- Keeps a 300 g battery pack from rattling in a sealed housing that knocks into a pool wall many times an hour.
- One goes under the pack and one on top. The housing is 70 mm high inside and the pack 66 mm, so each has a gap of 2 mm. The pack's height strays by some tenths.
- Datum: the housing's axis. The pack's end has the outline of six touching cells of 18.6 mm, with grooves between them. The outer centres lie at (29, ±27.9) and (45.1, ±18.6), and a protection board fills the space between the last two, out to x = 51.4.
- It must keep its place while the housing is put together, and not stick out past the pack, where ribs guide it.
- Dry, up to about 70 °C.
- 60,000 a year.

The gap is known but the pack's height isn't exact, so the pad has to push over a range. Foam 3 mm thick, squeezed to 2 mm, does that: the two pads together give up 2 of their 6 mm, and a pack some tenths short still sits tight.

It is self-adhesive and sticks to the pack's end, so nothing has to be held in place while the housing is closed. The outline is a rounded trapezium, 2 mm inside the cells' outermost edges. It bridges the grooves between the cells, by up to 6 mm, and stands 1 mm past the protection board, but no rib reaches in at either place. The 2 mm keep the foam off the guiding ribs, even when it bulges or is stuck on slightly askew. It still lies under all six cells, so the load isn't left to a few of them.

The shape is flat and has no holes. A steel-rule die cuts it from the sheet, and the same piece serves both ends.

The part in FreeCAD (millimetres):

```python
"""Battery pad. Self-adhesive foam, squeezed by a third"""

import math
import FreeCAD as App
import Part
from FreeCAD import Vector

CELL = 18.6
PACK_X = 29
FOAM_T = 3

PACK_ROW = PACK_X + CELL * math.sqrt(3) / 2

# The pack's outline through the cell centres, moved outward by grow, with sharp corners
grow = CELL / 2 - 2
left, right = PACK_X - grow, PACK_ROW + grow
y_left = 1.5 * CELL + grow * math.sqrt(3)
y_right = CELL + grow / math.sqrt(3)
PACK_OUTLINE = [(left, -y_left), (right, -y_right), (right, y_right), (left, y_left)]

points = [Vector(x, y, 0) for x, y in PACK_OUTLINE]
pad = Part.Face(Part.makePolygon(points + points[:1])).extrude(Vector(0, 0, FOAM_T))

# Round the four upright edges
uprights = [e for e in pad.Edges if e.BoundBox.ZLength > FOAM_T / 2]
pad = pad.makeFillet(0.5 + grow, uprights)

result = pad
Part.show(result)
```
